Between a small UAV's motor and its round housing sits this disc, which passes on 0.74 N m of torque and 30 N of forward pull while letting cooling air and three 3 mm motor leads through. From its motor-side face as datum: the motor has four M3 threads, 5 mm deep, on a 25 mm circle; the housing offers a 43 mm bore that ends at a shoulder 4 mm back, open to 41 mm, and four radial holes for M2 countersunk screws 5 mm long, 2 mm back and in line with the motor's threads. The plate must come out forwards together with the motor, and 60 are made a year.

The plate has to centre the motor and take threads in its rim, so it is turned from 6061 bar. It is 42.96 mm across, for a sliding fit in the bore, and 4 mm thick to fill the seat. That thickness also gives the radial M2 threads 1 mm of metal on each side.

The motor's screws are countersunk from behind. An M3 × 8 then reaches 4 mm into the motor's 5 mm threads.

Four 12 mm vents lie between the screws at 14.5 mm radius. Their outer edges reach 20.5 mm, exactly the shoulder's opening. One vent takes the leads in a bush, and the other three leave 339 mm² for air. The rear edge has a 0.4 mm chamfer, which guides the plate into its bore.

The model, in OpenSCAD:

```openscad
// Motor plate.

$fn = 96;
eps = 0.01;

CLEAR = [[2, 2.4], [2.2, 2.5], [2.5, 2.9], [3, 3.4], [4, 4.5]];  // clearance holes by screw size
PLATE_T = 4;
PLATE_SEAT_R = 21.5;  // the housing is thicker here for countersunk screws, which the folded blades sweep over
PLATE_OUT = [[PLATE_SEAT_R - 0.02, 0], [PLATE_SEAT_R - 0.02, 3.6], [PLATE_SEAT_R - 0.42, PLATE_T]];
PLATE_BORE = 10;
VENT_D = 12;
VENT_R = 14.5;
MOTOR_CIRCLE = 25;  // four M3, the usual face of this motor class
QUARTERS = [0, 90, 180, 270];


// A place on a cylinder about Z, facing outward.
module radial(radius, angle, z)
    rotate([0, 0, angle]) translate([radius, 0, z]) rotate([0, 90, 0]) children();


// The screw's head is flush with z = 0.
module countersunk_hole(d, depth) {
    r = lookup(d, CLEAR) / 2;
    rotate_extrude()
        polygon([
            [0, -depth - eps], [r, -depth - eps], [r, r - 1.12 * d],
            [1.12 * d, 0], [1.12 * d, eps], [0, eps]
        ]);
}


module plate() {
    difference() {
        rotate_extrude()
            polygon(concat(PLATE_OUT, [[PLATE_BORE / 2, PLATE_T], [PLATE_BORE / 2, 0]]));

        for (a = QUARTERS) {
            rotate([0, 0, a + 45]) translate([VENT_R, 0, -eps])
                cylinder(d = VENT_D, h = PLATE_T + 2 * eps);

            rotate([0, 0, a]) translate([MOTOR_CIRCLE / 2, 0, PLATE_T])
                countersunk_hole(3, PLATE_T);

            // screw holes in the rim, with a narrower end
            radial(PLATE_OUT[0][0], a, PLATE_T / 2) {
                translate([0, 0, -4.3]) cylinder(d = 2, h = 4.8);
                translate([0, 0, -5.1]) cylinder(d = 1.6, h = 5.1);
            }
        }
    }
}

plate();
```
